- Job: the wall plate of a chest's drop handle. It protects the wood and stops the handle when it is raised level, so that knuckles stay clear of the wall.
- Datum: midway between the two handle bolts, on the face that their heads seat against.
- Bolts: 8 mm shanks, 41 mm either side, with 18 mm heads.
- Handle: 10 mm round bar, pivoting 10 mm out from the datum face. Its arms are 65 mm either side of centre and hang down 65 mm to the grip.
- Lift: 340 N at the grip, with the handle level.
- Behind it: a flat pine wall, which marks easily.
- Used indoors; 240 needed a year, two per chest.

The raised handle needs something solid above each arm. I cut the plate from 4 mm mild steel by laser and fold up an ear at each side, in line with the arms. The ears' lower edges are 5 mm above the pivot line, so a 10 mm bar stops level.

The ears stand 38 mm off the wall and meet the arms 22 mm out from the pivot, where their rounded corners begin. Each takes 170 N × 65 / 22 = 502 N. That twists the 4 × 40 mm strip between ear and bolt: 502 × 34 mm over 213 mm³ is 80 MPa, which the steel carries.

The plate runs 45 mm above the bolts, where the lift presses it against the wall, and 30 mm below them. The lower part is 114 mm wide, so the hanging arms pass beside it. The bolt holes are 9 mm. The ears' upper corners and the plate's lower ones have a 20 mm radius, and the plate is blackened.

The ears' lower front corners are rounded to 2 mm. They stick out 38 mm from the wall when the handle hangs, and if left square could cut a hand or a leg. A larger radius would bring the arms' contact nearer the pivot and load the ears more.

The part in OpenSCAD (millimetres):

```openscad
// Backplate. The origin is midway between the bolts on the back, against the wall: 4 mm behind the datum face. y is up, z away from the wall.

$fn = 96;

PLATE = 4;
POMMEL_X = 41;
BAIL_D = 10;
BAIL_W = 130;
BACKPLATE_H = 75;
EAR_H = 40;
EAR_OUT = 38;
BOLT_HOLE = 9;
POMMELS = [[-POMMEL_X, 0], [POMMEL_X, 0]];

SPAN = BAIL_W - 3 * PLATE;
BACKPLATE_W = SPAN - PLATE;
BACKPLATE_R = 20;
EAR_R = 2;  // the ears' lower front corners, bare when the bail hangs

eps = 0.01;

// A rectangle standing on y = 0, with its two lower corners rounded
module round_bottom(w, h, r) {
    hull() {
        for (side = [-1, 1])
            translate([side * (w / 2 - r), r]) circle(r);
        translate([-w / 2, r]) square([w, h - r]);
    }
}

// The bent strip seen from below: back and two ears
module strip_profile() {
    difference() {
        round_bottom(BAIL_W + PLATE, EAR_OUT, 2 * PLATE);
        translate([0, PLATE])
            round_bottom(BAIL_W - PLATE, EAR_OUT - PLATE + eps, PLATE);
    }
}

// An ear seen from the side: x is up the wall, y away from it
module ear_profile() {
    hull() {
        square([EAR_H, EAR_OUT - BACKPLATE_R]);
        translate([EAR_H - BACKPLATE_R, EAR_OUT - BACKPLATE_R]) circle(BACKPLATE_R);
        translate([EAR_R, EAR_OUT - EAR_R]) circle(EAR_R);
    }
}

module strip() {
    translate([0, BAIL_D / 2, 0])  // the bail stops level, under the ears
        intersection() {
            translate([0, EAR_H, 0])
                rotate([90, 0, 0])
                    linear_extrude(EAR_H) strip_profile();
            translate([-(BAIL_W + PLATE) / 2, 0, 0])
                rotate([90, 0, 90])
                    linear_extrude(BAIL_W + PLATE) ear_profile();
        }
}

module plate() {
    translate([0, BAIL_D / 2 + EAR_H - BACKPLATE_H, 0])
        linear_extrude(PLATE)
            round_bottom(BACKPLATE_W, BACKPLATE_H, BACKPLATE_R);
}

module holes() {
    for (p = POMMELS)
        translate([p[0], p[1], -eps])
            cylinder(d = BOLT_HOLE, h = PLATE + 2 * eps);
}

difference() {
    union() {
        strip();
        plate();
    }
    holes();
}
```
